We need a cover over the position sensor at the back of a servo motor. Origin: shaft axis on the rear bracket's back face; x right seen from the front, y up, depth rearward.

The sensor is 63 mm across; its plug and wires reach depth 27. Fix to M3 threads at (21.5, 35.5) and each quarter turn. M4 screw heads with 8 mm washers stand 5.4 high at (35.5, 21.5) and each quarter turn. The bracket's face is 80 mm square, with each corner cut away beyond 26 from both centre lines. A flat gasket 1 mm thick must be squeezed to 0.8. M6 heads, 10 across, and a straight key pass all four corners at (±31.8, ±31.8).

On top sits a nine-pole socket at x −10, depth 15.9: flange 17 across and 19.8 along the depth, neck 8.2 across, O-ring 12 outside, two 2.2 mm tapping screws 7.8 before and behind its middle, 4.5 mm into the cover. A push-on shipping cap grips a collar 29 × 22.5, R3.5, 3 high, centred at x −12.5 and the same depth.

IP55, oil splash, bracket up to 95 °C. Stay within 40 mm depth. 30,000 a year.

The cover has to seal, carry a socket and leave eight screws and four key paths free. I mould it in flame-retardant PBT with 30% glass, which stands oil and the bracket's heat.

It is 78 mm across, 31 deep and about 2 mm thick; the inside reaches depth 29, clear of the wires. R5 scallops keep the screws outside the sealed room, and the corners are cut back for the key.

Four ears take the M3 screws. Their feet stand 0.8 mm proud and rest on the bracket, so they set the gasket's squeeze whatever the screw torque.

The socket's pad lies 42 mm above the axis, formed by a slide. The tapping screws lie outside the O-ring, so their 5.3 mm holes must be blind. The roof is only 4 mm thick there; a rib inside leaves 1.2 mm under them. The cap's collar stands on the pad.

The mould parts 6 mm from the bracket, behind the ears, with 1° of draft each way.

The model, in FreeCAD:

```python
"""Encoder cover. z = 0 is the rear bracket's back face, and depth runs towards -z. The mould parts behind the ears."""

import math
import FreeCAD as App
import Part
from FreeCAD import Vector

SIZE = 80  # square flange and body
FLAT = 52  # between two corner recesses
RECESS_R = 6  # takes the head of an M6 cap screw
EDGE_R = 1
COVER_L = 31
SCREW_FAR, SCREW_NEAR = 35.5, 21.5  # a tie screw on one side of each recess, a cover screw on the other
DRAFT = 1
CLEAR = {2: 2.4, 2.5: 2.9, 3: 3.4, 4: 4.5}
COVER_HALF, COVER_WALL = 39, 2
SCALLOP_R, COVER_EDGE_R = 5, 1.2
GASKET_GAP = 0.8
EAR_L, EAR_FOOT_D = 6, 6.8
TAB_L = 3.8  # stands behind a tie screw's head
BEVEL_L, BEVEL_H = 3.3, 0.7
PAD_X, PAD_W, PAD_R, PAD_Y = -12.5, 38, 3.5, 42
PAD_Z = -(COVER_L + GASKET_GAP) / 2
ROOF_Y, ROOF_X = 38, 2.5  # the inside rises under the pad
SIGNAL_X = -10
SIGNAL_HOLE = 8.4
SIGNAL_SCREW = 7.8
SIGNAL_PILOT_D = 1.8
SIGNAL_PILOT_L = 5.3
SIGNAL_RIB_W, SIGNAL_RIB_Y = 4.4, 35.5  # takes those holes
ENCODER_CAP = (31, 24.5, 4.5, 8, 5, 9)  # long, wide, corner, wall height, roof height, ridge
CAP_WALL = 1
COLLAR_WALL = 1
CAP_SEAT_H = 3


def tan(angle):
    return math.tan(math.radians(angle))


def four(x, y):
    return [(x, y), (-y, x), (-x, -y), (y, -x)]


COVER_SCREWS = four(SCREW_NEAR, SCREW_FAR)
RECESS = FLAT / 2 + RECESS_R  # centre of a recess's corner, in x and y


def polar(x, y, z, radius, angle):
    angle = math.radians(angle)
    return Vector(x + radius * math.cos(angle), y + radius * math.sin(angle), z)


def ring(corners, z, inset=0):
    """A closed outline, counterclockwise, with a line from each corner to the next.

    A corner is (x, y, radius, start, end): an arc's centre, radius and angles, clockwise if it is hollow.
    With radius 0 it is a sharp right angle at (x, y), between sides that face start and end.
    """
    spans = []
    for x, y, radius, start, end in corners:
        if radius:
            r = radius - inset if end > start else radius + inset
            spans.append([polar(x, y, z, r, angle) for angle in (start, (start + end) / 2, end)])
        else:
            point = polar(x, y, z, -inset, start)
            spans.append([polar(point.x, point.y, z, -inset, end)])
    edges = []
    for span, following in zip(spans, spans[1:] + spans[:1]):
        if len(span) == 3:
            edges.append(Part.Arc(*span).toShape())
        if span[-1].distanceToPoint(following[0]) > 1e-6:
            edges.append(Part.LineSegment(span[-1], following[0]).toShape())
    return Part.Wire(edges)


def turned(corners, quarter):
    return [
        (*four(x, y)[quarter], radius, start + 90 * quarter, end + 90 * quarter)
        for x, y, radius, start, end in corners
    ]


def rounded(x, y, length, width, radius):
    """The corners of a rectangle with its centre at (x, y)."""
    a, b = length / 2 - radius, width / 2 - radius
    return [
        (x + a, y + b, radius, 0, 90),
        (x - a, y + b, radius, 90, 180),
        (x - a, y - b, radius, 180, 270),
        (x + a, y - b, radius, 270, 360),
    ]


def prism(corners, height):
    return Part.Face(ring(corners, 0)).extrude(Vector(0, 0, height))


def drafted(corners, z, amount, taper=DRAFT):
    """A prism from z to z + amount that narrows on its way."""
    return Part.makeLoft([ring(corners, z), ring(corners, z + amount, abs(amount) * tan(taper))], True, True)


def notched(inset=0, edge=EDGE_R):
    """One quarter of a square with the same rounded notches in each of its corners."""
    side = COVER_HALF - inset - edge
    near = SCREW_NEAR - SCALLOP_R - inset - edge
    far = SCREW_FAR - SCALLOP_R - inset - edge
    reach = RECESS_R + inset + edge
    lean = math.degrees(math.acos((RECESS - far) / reach))
    tip = RECESS - reach * math.sin(math.radians(lean))
    return [
        (side, near, edge, 0, 90),
        (SCREW_FAR, SCREW_NEAR, SCALLOP_R + inset, 270, 180),
        (far, tip, edge, 0, lean),
        (RECESS, RECESS, RECESS_R + inset, 180 + lean, 270 - lean),
        (tip, far, edge, 90 - lean, 90),
        (SCREW_NEAR, SCREW_FAR, SCALLOP_R + inset, 270, 180),
        (near, side, edge, 0, 90),
    ]


def all_round(corners):
    return [corner for quarter in range(4) for corner in turned(corners, quarter)]


def cap_seat(cap, inset=0):
    """The outline of the collar that a shipping cap grips."""
    return rounded(0, 0, cap[0] - 2 * (CAP_WALL + inset), cap[1] - 2 * (CAP_WALL + inset), cap[2] - CAP_WALL - inset)


# local x runs along x, and local z along y
PAD_PLANE = App.Placement(Vector(PAD_X, PAD_Y, PAD_Z), App.Rotation(Vector(1, 0, 0), -90))


def cover_room():
    """The hollow of the cover, as its core forms it."""
    inset = COVER_WALL - (EAR_L - GASKET_GAP) * tan(DRAFT)
    edge = SCREW_NEAR - SCALLOP_R - inset
    corners = all_round(notched(inset, EDGE_R))
    corners[7:8] = [  # the roof takes the place of the corner at its end
        (ROOF_X, COVER_HALF - inset, 0, 90, 0),
        (ROOF_X - 0.8, ROOF_Y - 0.8, 0.8, 0, 90),
        (0.8 - edge, ROOF_Y - 0.8, 0.8, 90, 180),
    ]
    room = drafted(corners, -GASKET_GAP, GASKET_GAP + COVER_WALL - COVER_L)
    floor = COVER_WALL - COVER_L
    room = room.makeFillet(0.3, [e for e in room.Edges if abs(e.CenterOfMass.z - floor) < 0.01])
    rib = drafted(
        rounded(SIGNAL_X, SIGNAL_RIB_Y + 3, SIGNAL_RIB_W, 6, 0.8),
        PAD_Z + SIGNAL_SCREW + SIGNAL_RIB_W / 2,
        -COVER_L,
        -DRAFT,
    )
    return room.cut(rib)


edge = SCREW_NEAR - SCALLOP_R
quarter = notched(0, COVER_EDGE_R)
outline = all_round(quarter)

pad = prism(rounded(0, 0, PAD_W, COVER_L - GASKET_GAP, PAD_R), ROOF_Y - PAD_Y - 0.5)
pad = pad.transformed(PAD_PLANE.toMatrix())
below = rounded(-edge - SIZE / 4, SIZE / 2 - 5, SIZE / 2, 10, 0)  # it overhangs a tie screw
for way in (1, -1):
    pad = pad.cut(drafted(below, -EAR_L, way * COVER_L, -DRAFT))

# the body, with a chamfer of 0.5 round its end
wall = COVER_L - EAR_L
chamfer_h = 0.5 * math.cos(math.radians(DRAFT))
cover = Part.makeLoft(
    [
        ring(outline, -EAR_L),
        ring(outline, chamfer_h - COVER_L, (wall - chamfer_h) * tan(DRAFT)),
        ring(outline, -COVER_L, wall * tan(DRAFT) + 0.5),
    ],
    True,
    True,
)
bevel = Part.makePolygon([
    Vector(-edge, COVER_HALF, -COVER_L),
    Vector(-edge, COVER_HALF, 2 * BEVEL_L - COVER_L),
    Vector(-edge, COVER_HALF - 2 * BEVEL_H, -COVER_L),
    Vector(-edge, COVER_HALF, -COVER_L),
])
cover = cover.cut(Part.Face(bevel).extrude(Vector(2 * edge, 0, 0)))

# the skirt, with an ear for each screw
ear = quarter[:3] + [
    (RECESS, RECESS, RECESS_R, quarter[3][3], 180),
    (FLAT / 2 - 2, COVER_HALF - 2, 2, 0, 90),
]
cover = cover.fuse(drafted(all_round(ear), -EAR_L, EAR_L - GASKET_GAP))
for x, y in COVER_SCREWS:
    cover = cover.fuse(Part.makeCylinder(EAR_FOOT_D / 2, GASKET_GAP, Vector(x, y, -GASKET_GAP)))

tab = [
    (COVER_HALF - COVER_EDGE_R, FLAT / 2 - COVER_EDGE_R, COVER_EDGE_R, 0, 90),
    (RECESS, RECESS, RECESS_R, 270, 245),
    (SCREW_FAR - 6, SCREW_NEAR - 7, 0, 180, 270),
    (COVER_HALF, SCREW_NEAR - 7, 0, 270, 360),
]
for half_turn in (0, 2):
    cover = cover.fuse(drafted(turned(tab, half_turn), -EAR_L, -TAB_L))
cover = cover.fuse(pad).removeSplitter()

collar = prism(cap_seat(ENCODER_CAP), CAP_SEAT_H).cut(prism(cap_seat(ENCODER_CAP, COLLAR_WALL + 0.1), CAP_SEAT_H))
cover = cover.fuse(collar.transformed(PAD_PLANE.toMatrix()))
cover = cover.cut(cover_room())

for x, y in COVER_SCREWS:
    cover = cover.cut(Part.makeCylinder(CLEAR[3] / 2, EAR_L, Vector(x, y, -EAR_L)))
inward = Vector(0, -1, 0)
cover = cover.cut(
    Part.makeCylinder(SIGNAL_HOLE / 2, PAD_Y - SIGNAL_RIB_Y + 1, Vector(SIGNAL_X, PAD_Y, PAD_Z), inward)
)
for z in (PAD_Z - SIGNAL_SCREW, PAD_Z + SIGNAL_SCREW):
    cover = cover.cut(Part.makeCylinder(SIGNAL_PILOT_D / 2, SIGNAL_PILOT_L, Vector(SIGNAL_X, PAD_Y, z), inward))

result = cover.removeSplitter()
Part.show(result)
```
